We need a guide wheel for the smooth back of a lift belt in a take-out robot.

- Belt: AT5, 25 mm wide, with steel cords. Its back must not be bent round less than 60 mm diameter.
- At the worse of the wheel's two places, the belt turns almost fully back on itself. The pull on the wheel is about 1,690 N at rest and 3,340 N at the drive's limit.
- Belt speed is 1 m/s, reversing several times a minute, three shifts a day.
- The wheel runs on two sealed 6001 bearings (12 × 28 × 8 mm). The fixed axle holds their inner rings at 29 mm over the outer faces.
- The belt must stay on the wheel without other guides.
- A second wheel turns 96 mm away, centre to centre.
- Each robot has four; plan for 800 a year.

At 60 mm the running surface is exactly the least diameter that the belt's back allows, which keeps the wheel light and quick to reverse. It is turned from 6061-T6 bar.

The width is 29 mm, to match the axle. Flanges of 66 mm, 1.2 mm thick, leave 26.6 mm between them, so the 25 mm belt has 1.6 mm of side play. The neighbouring wheel still clears by 30 mm.

Each end has a bearing seat 8 mm deep with 0.02 mm of interference. A 24 mm bore between them leaves a 2 mm shoulder for each outer ring. The bearings stand 21 mm apart, centre to centre, and share the pull at 1,670 N each in the worst case, below a 6001's static rating. Both seats are bored in one chucking, because misaligned seats would wear the bearings.

The model, in build123d:

```python
"""Idler."""

from build123d import *

Z = Vector(0, 0, 1)
LOW = (Align.CENTER, Align.CENTER, Align.MIN)
CUT = Mode.SUBTRACT
BOTH = (-1, 1)
FIT = 0.02
BEARING_D = 28
BEARING_W = 8
IDLER_D = 60
IDLER_W = 29
IDLER_FLANGE = 66
IDLER_FLANGE_T = 1.2
IDLER_BORE = 24


def pegs(points, way, d, length, mode=Mode.ADD):
    with Locations(*[Plane(p, z_dir=way) for p in points]):
        Cylinder(d / 2, length, align=LOW, mode=mode)


def holes(points, way, d, depth):
    pegs(points, way, d, depth, CUT)


BEARING_SEAT = BEARING_D - FIT  # press fit of a 6001

with BuildPart() as idler:
    Cylinder(IDLER_D / 2, IDLER_W)
    for end in BOTH:
        pegs([(0, 0, end * IDLER_W / 2)], -end * Z, IDLER_FLANGE, IDLER_FLANGE_T)
        holes([(0, 0, end * IDLER_W / 2)], -end * Z, BEARING_SEAT, BEARING_W)
    Hole(IDLER_BORE / 2)
    chamfer(idler.edges().filter_by(GeomType.CIRCLE).filter_by(lambda e: abs(2 * e.radius - BEARING_SEAT) < 0.001 and abs(e.center().Z) > IDLER_W / 2 - 1), 0.4)

result = idler.part
```
